The front of a rail cart's welded frame is closed by one plate. Sizes run from the cart's centre line and down from the deck's underside.

- Cover the ends of two girders, whose outer faces are 881 mm out and which reach 281 mm down, and of two edge channels, 100 mm high, with outer faces 1,042 mm out.
- Let a control cabinet slide in from the front: 740 × 330 mm, centred, its middle 218 mm down. An aerial socket sticks out 7 mm under its floor.
- Let in a charging connector, 33 mm wide and 70 mm high, 495 mm to one side and 175 mm down.
- On that side, hold a switch bracket by two M6 screws, 812 mm out, 327 and 362 mm down, and an M12 × 1.5 cable gland 905 mm out, 180 mm down.
- The rail head is 535 mm down; keep 60 mm clear.
- The 15 mm deck, welded along the top, may press with 33 kN, 200 mm wide, right over the cabinet.
- 60 a year.

This plate is laser cut with its openings in one piece, 2,084 × 435 mm, from 15 mm S235. The thickness gives the M6 and M12 threads 15 mm of length.

The upper 100 mm is full width, to cover the edge channels. Below that the sides slope in to 840 mm from the centre at the foot, and still cover the girder ends.

The cabinet's opening is 743 × 340.5 mm. It has 1.5 mm of play at the sides and top but 9 mm below, so the aerial socket passes while the cabinet slides in. The 51 mm strip over the opening is the weak place. If its ends could turn, the deck's 33 kN would bend it by 5.3 kN m, more than strip and deck can take. It relies on its stiff ends, and a load test must prove them.

The charging slot, 35 × 85 mm, clears the connector all round.

The model, in CadQuery:

```python
"""Front end plate. x = 0 is the cart's centre line. y is the height over the tips of the wheel flanges: the rail head is at y = 20, the deck's underside at y = 555."""

import cadquery as cq

FLANGE_H = 20
DECK_W = 2100
DECK_Z = FLANGE_H + 550
PITCH = {3: 0.5, 4: 0.7, 5: 0.8, 6: 1, 8: 1.25, 10: 1.5, 12: 1.75, 20: 2.5, 24: 3}
PLATE = 15
UNDER_Z = DECK_Z - PLATE
LIP = 8  # of the deck over bands and end plates
END_T = PLATE
EDGE_Y = DECK_W / 2 - LIP
END_FOOT_Y, END_FOOT_Z = 840, 120
BAND_H = 100
BAND_Z = UNDER_Z - BAND_H
CAB_W = 740
CAB_H = 330
CAB_Z = 337
CAB_PLAY, CAB_GAP_BELOW = 1.5, 9
PORT_Y, PORT_Z, PORT_W, PORT_H = 495, 380, 35, 85  # slot for the charger's plug
BRACKET_Y = 850
BRACKET_Z = 140
BRACKET_SCREW_IN = 38
BRACKET_SCREW_ZS = (53, 88)
LIMIT_GLAND_Y, LIMIT_GLAND_Z, LIMIT_GLAND_M = 905, 375, 12


def mirrored(points):
    """A whole outline from its right half."""
    return points + [(-x, y) for x, y in reversed(points)]


END_TAPS = [(BRACKET_Y - BRACKET_SCREW_IN, BRACKET_Z + z, 6, PITCH[6]) for z in BRACKET_SCREW_ZS] + [(LIMIT_GLAND_Y, LIMIT_GLAND_Z, LIMIT_GLAND_M, 1.5)]

end = (
    cq.Workplane("XY")
    .polyline(mirrored([(END_FOOT_Y, END_FOOT_Z), (EDGE_Y, BAND_Z), (EDGE_Y, UNDER_Z)]))
    .close()
    .moveTo(0, CAB_Z + (CAB_PLAY - CAB_GAP_BELOW) / 2)
    .rect(CAB_W + 2 * CAB_PLAY, CAB_H + CAB_PLAY + CAB_GAP_BELOW)
    .moveTo(PORT_Y, PORT_Z)
    .rect(PORT_W, PORT_H)
    .extrude(END_T / 2, both=True)
)

for y, z, thread, _ in END_TAPS:
    end = end.faces(">Z").workplane(origin=(0, 0, 0)).pushPoints([(y, z)]).hole(thread)

result = end
```
